A tipping cradle rolls on curved rims. Rollers inside the rims keep it from lifting, and each roller's post stands on a foot, which is this part. Datum: midway between the two fixing holes, on the pad's top; y toward the roller.

- The pad is 20 mm thick and reaches from y = −40 to 40, with M16 threads at x = ±92.
- The post, 110 wide and 25 thick, stands on top from y = 40 to 65. Its roller's axis is 70 mm above the pad, and the roller's middle is at y = 83.5.
- When the cradle hits its end stop, the roller gets 13.4 kN along x and 6.7 kN down.
- On one side a bearing block begins at x = 136.
- The foot must come off, with its post, for repair.
- 400 a year, outdoors.

The post stands beyond the pad's edge, so the foot works as a bracket. Downward, 6.7 kN at 43.5 mm beyond that edge bend it with 290 N m, which is 12 MPa in the full 240 × 25 mm. A cradle that lifts is harder on the foot: the same 6.7 kN upward, at 83.5 mm, bend it with 560 N m at the line of holes. There 205 × 25 mm remain, and the stress is 26 MPa.

The foot's inner edge lies at y = −40, flush with the pad, which gives it the longest heel to pull against. In such a lift the two screws share 21 kN, against 7 kN at the end stop, and the push along x adds 5 kN to one of them, so the worst carries about 15 kN. An M16 screw takes that well within its preload.

With 25 mm of foot and a 3 mm washer, an M16 × 45 screw has 17 mm of thread in the 20 mm pad.

It is 240 mm long, which stops 16 mm short of the bearing block, and 105 mm wide, out to the post's far face. S355 plate is laser-cut, the 17.5 mm holes are drilled in a jig, and the foot is welded to its post and painted.

The model, in CadQuery:

```python
"""Keeper foot."""

import cadquery as cq

CLEAR = {3: 3.2, 5: 5.5, 6: 6.6, 8: 9, 10: 11, 12: 13.5, 16: 17.5, 20: 22, 24: 26}
SIDES = (-1, 1)
BEARING_Y = 490
BLOCK_BOLTS = 184
RIM_Y0 = 560
KEEPER_Y = RIM_Y0 - 5
KEEPER_FOOT_T = 25

width = KEEPER_Y - BEARING_Y + 40

result = (
    cq.Workplane("XY")
    .center(0, width / 2 - 40)
    .rect(BLOCK_BOLTS + 56, width)
    .extrude(KEEPER_FOOT_T)
    .edges("|Z")
    .fillet(12)
    .faces(">Z")
    .workplane(origin=(0, 0, 0))
    .pushPoints([(s * BLOCK_BOLTS / 2, 0) for s in SIDES])
    .hole(CLEAR[16])
)
```
